Each fork of a bag gripper has a row of upright tines. A long bar ties them together low down. We need a second tie 95 mm higher, at the outer end of the row, to stop the tines from tilting.

Measured along the row from the gripper's middle, the outer two tines are centred at 204 and 306 mm and are 14 mm wide. The swing arm that carries the row reaches from 160 to 185 mm. Tines and arm have M6 threads at this height, the arm's at 172.5 mm. The gap between the tines' outer face and the arm is 12 mm. A guide plate takes up the same face out to 125 mm.

Each tine pushes or pulls the bar with 112 N, square to the row. It touches feed bags and gets hosed. 1,600 a year.

Flat bar of 12 × 25 mm fills the 12 mm gap between tines and arm, so the bar needs only sawing, three holes and chamfered ends. It runs from 155 to 320 mm: clear of the guide plate at one end, 7 mm past the last tine at the other. Left sharp, the edges of both sawn ends could tear a bag, so they are chamfered by 0.5 mm.

The holes are 6.6 mm, at 172.5, 204 and 306 mm. Their play on M6 screws lets the fitter line up the tines.

Bending is greatest at the arm's screw: 112 N × 133.5 mm plus 112 N × 31.5 mm makes 18.5 N m. Across the hole 18.4 mm of width is left, so the stress is 42 MPa. Stainless 304 carries that easily, and it needs no coating that could flake onto the bags.

The model, in CadQuery:

```python
"""Short tine bar. z runs along the row from the gripper's middle, x from the tines to the arm, and y up."""

import cadquery as cq

SIDES = (-1, 1)  # left, right
CLEAR = {3: 3.2, 4: 4.5, 5: 5.5, 6: 6.6, 8: 9, 10: 11, 12: 13.5, 16: 17.5, 24: 26}

SWING_X, SWING_T = 160, 25
TINES = 7
TINE_PITCH = 102
TINE_AT = [TINE_PITCH * (k - TINES // 2) for k in range(TINES)]
BAR_W = 25
BAR_T = 12
BAR_END = 320
SHORT_BAR_START = 155
END_EDGE = 0.5  # chamfer on the sawn ends, which touch the bags
LONG_BAR_HOLES = TINE_AT + [s * (SWING_X + SWING_T / 2) for s in SIDES]
SHORT_BAR_HOLES = [z for z in LONG_BAR_HOLES if z > SHORT_BAR_START]

result = (
    cq.Workplane("XY", origin=(0, 0, SHORT_BAR_START))
    .rect(BAR_T, BAR_W)
    .extrude(BAR_END - SHORT_BAR_START)
    .faces("|Z")
    .edges()
    .chamfer(END_EDGE)
    # screw holes
    .copyWorkplane(cq.Workplane("YZ", origin=(BAR_T / 2, 0, 0)))
    .pushPoints([(0, z) for z in SHORT_BAR_HOLES])
    .hole(CLEAR[6])
)
```
